A servo reads its output angle from a potentiometer on the same axis. This small part joins the two, and any play in it becomes steering error.
- Output gear, steel: a round-ended pocket 6.6 x 4.0 mm and 1.5 mm deep in its underside. The part is pressed in from below and must stay there.
- Potentiometer shaft, brass: 3 mm across with two flats 1.6 mm apart, facing the pocket's narrow direction. It enters from below, unseen, as the gear is lowered, and reaches 1.3 mm into the pocket.
- The torque is only the potentiometer's own friction.
- Travel 190 degrees, back and forth for the life of the servo.
- Grease nearby; 30,000 a year.

Zero play matters more here than strength. In a plain slot, 0.05 mm of clearance over flats 2.5 mm long would let the shaft turn by about 1 degree each way. So the slot is loose, 1.9 x 3.4 mm, and four round ribs inside it do the gripping. As moulded they leave 1.52 mm between them. The press into the gear pushes the slot's walls in and takes about 0.08 mm more, which leaves 1.44 mm for the 1.6 mm flats. The noses give by the 0.16 mm difference, 0.08 mm on each side, and they stand 0.19 mm out from the slot's walls, so the flats still touch nothing but ribs. Ribs need far less force to push on than a tight slot would.

Acetal is springy and slippery enough for this, and moulds such small ribs in one shot. The outside is 6.68 x 4.08 mm, 0.08 mm over the pocket each way, so it presses in and its oblong shape carries the turn. At 1.5 mm high it fills the pocket's depth.

A 0.3 mm chamfer leads the upper edge into the gear. The slot's mouth and the ribs' lower ends are tapered too, so the shaft finds its way in blind.

The part in FreeCAD (millimetres):

```python
"""Coupler."""

import FreeCAD as App
import Part
from FreeCAD import Vector

LEAD_IN = 0.3
COUPLER_LENGTH, COUPLER_WIDTH, COUPLER_HEIGHT, COUPLER_PRESS = 6.6, 4, 1.5, 0.08
COUPLER_SLOT, CRUSH_RIB_D, CRUSH_RIB_PITCH, CRUSH = (1.9, 3.4), 0.8, 1.6, 0.08
POT_FLATS = 1.6

r = (COUPLER_WIDTH + COUPLER_PRESS) / 2
c = (COUPLER_LENGTH + COUPLER_PRESS) / 2 - r
outline = Part.Wire([
    Part.LineSegment(Vector(r, -c, 0), Vector(r, c, 0)).toShape(),
    Part.Arc(Vector(r, c, 0), Vector(0, c + r, 0), Vector(-r, c, 0)).toShape(),
    Part.LineSegment(Vector(-r, c, 0), Vector(-r, -c, 0)).toShape(),
    Part.Arc(Vector(-r, -c, 0), Vector(0, -c - r, 0), Vector(r, -c, 0)).toShape(),
])
coupler = Part.Face(outline).extrude(Vector(0, 0, COUPLER_HEIGHT))
top_edges = [e for e in coupler.Edges if e.CenterOfMass.z > COUPLER_HEIGHT - 0.01]
coupler = coupler.makeChamfer(LEAD_IN, top_edges)

slot_x, slot_y = COUPLER_SLOT
coupler = coupler.cut(Part.makeBox(slot_x, slot_y, COUPLER_HEIGHT, Vector(-slot_x / 2, -slot_y / 2, 0)))
slot_edges = [
    e for e in coupler.Edges
    if e.CenterOfMass.z < 0.01
    and abs(e.CenterOfMass.x) < slot_x / 2 + 0.01
    and abs(e.CenterOfMass.y) < slot_y / 2 + 0.01
]
coupler = coupler.makeChamfer(LEAD_IN, slot_edges)

# four ribs grip the shaft's flats without play
rib = Part.makeCone((CRUSH_RIB_D - LEAD_IN) / 2, CRUSH_RIB_D / 2, LEAD_IN).fuse(
    Part.makeCylinder(CRUSH_RIB_D / 2, COUPLER_HEIGHT - LEAD_IN, Vector(0, 0, LEAD_IN))
).removeSplitter()
rib_x = (POT_FLATS - CRUSH + CRUSH_RIB_D) / 2
ribs = [
    rib.translated(Vector(rib_x, y, 0)).rotated(Vector(0, 0, 0), Vector(0, 0, 1), angle)
    for y in (-CRUSH_RIB_PITCH / 2, CRUSH_RIB_PITCH / 2)
    for angle in (0, 180)
]
coupler = coupler.multiFuse(ribs).removeSplitter()

result = coupler
Part.show(result)
```
